A fixed wheel axle, 14.8 mm thick, hangs under a steel plate and must neither turn, tilt nor slide. Taking the axle's centre line as datum, its upper flat lies against the plate at +6 mm, and its lower flat, 31.6 mm long between square shoulders, is at −6 mm. The plate is 34 mm long along the axle and has four M4 threads, ±16 mm across and ±8 mm along; other screw heads begin 25 mm out. This part holds the axle up against a motor torque of 7.5 N m and a 430 N shock on the wheel, 69 mm along from its middle. It is splashed with water and grass, and 100,000 are made each year.

The part is a channel under the axle with a flange on each side. At 100,000 a year I die-cast it in A380, which forms the channel and the four screw holes without machining.

Its floor presses on the lower flat. The flanges stop 0.1 mm short of the plate, so the screws squeeze the axle before the flanges touch. At the height of the flat the clamp is about 31.4 mm long, so it drops between the shoulders and stops the axle from sliding.

The torque acts on the edges of an 8.7 mm wide flat: 7.5 / 0.0087 = 870 N, at most 275 N for a screw. The shock tips the axle about the plate's edge with 430 × 52 = 22 N m, about 400 N on each inner screw. M4 screws hold both. Floor and flanges are 4 mm thick, and the flanges end 22 mm out, clear of the other screw heads.

The model, in FreeCAD:

```python
"""Axle clamp. Squeezes the axle's flats against the steel plate; z = 0 is the axle's centre line."""

import math
import FreeCAD as App
import Part
from FreeCAD import Vector

DRAFT = math.tan(math.radians(1))
CAST_DRAFT = math.tan(math.radians(3))
CLEAR = {2.9: 3.2, 3.5: 3.9, 4: 4.5, 4.2: 4.6, 4.8: 5.2}
HUB_BEARING = (15, 20.4, 21, 32, 9)  # 6002: bore, inner ring, outer ring's bore, outside, width
AXLE_FLATS = 12
CLAMP_L = 32
CLAMP_BOLTS = [(x, y) for x in (-16, 16) for y in (-8, 8)]


def outline(size, radius, z=0, inset=0):
    """The rounded outline of a centred rectangle, counter-clockwise, drawn in by inset."""
    x, y, r = size[0] / 2 - radius, size[1] / 2 - radius, radius - inset
    arcs = []
    for cx, cy, start in [(x, y, 0), (-x, y, 90), (-x, -y, 180), (x, -y, 270)]:
        angles = [math.radians(start + turn) for turn in (0, 45, 90)]
        arcs.append([Vector(cx + r * math.cos(a), cy + r * math.sin(a), z) for a in angles])
    edges = []
    for k, arc in enumerate(arcs):
        edges.append(Part.Arc(*arc).toShape())
        edges.append(Part.LineSegment(arc[2], arcs[(k + 1) % 4][0]).toShape())
    return Part.Wire(edges)


def drafted(size, radius, root, tip, draft=DRAFT):
    """A solid on that outline, which narrows by its draft from height root to height tip."""
    return Part.makeLoft([outline(size, radius, root), outline(size, radius, tip, draft * abs(tip - root))], True, True)


def pegs(places, d, tip, root, draft):
    """Round holes, d across at height tip, widening by draft up to height root."""
    return [Part.makeCone(d / 2, d / 2 + draft * (root - tip), root - tip, Vector(x, y, tip)) for x, y in places]


CLAMP_TOP = AXLE_FLATS / 2 - 0.1

half, low = HUB_BEARING[0] / 2 + 0.1, -AXLE_FLATS / 2
side = [(half - 0.2, low), (half + 0.5, CLAMP_TOP), (22, CLAMP_TOP), (21.8, CLAMP_TOP - 4), (half + 3.5, CLAMP_TOP - 4), (half + 2.9, low - 4)]
profile = side + [(-x, z) for x, z in reversed(side)]
points = [Vector(x, -CLAMP_L, z) for x, z in profile]
part = Part.Face(Part.makePolygon(points + points[:1])).extrude(Vector(0, 2 * CLAMP_L, 0))
part = part.common(drafted((43.8, CLAMP_L), 3, CLAMP_TOP, low - 4, 1.5 * DRAFT))
part = part.cut(pegs(CLAMP_BOLTS, CLEAR[4], CLAMP_TOP - 4, CLAMP_TOP, CAST_DRAFT))

result = part.removeSplitter()
Part.show(result)
```
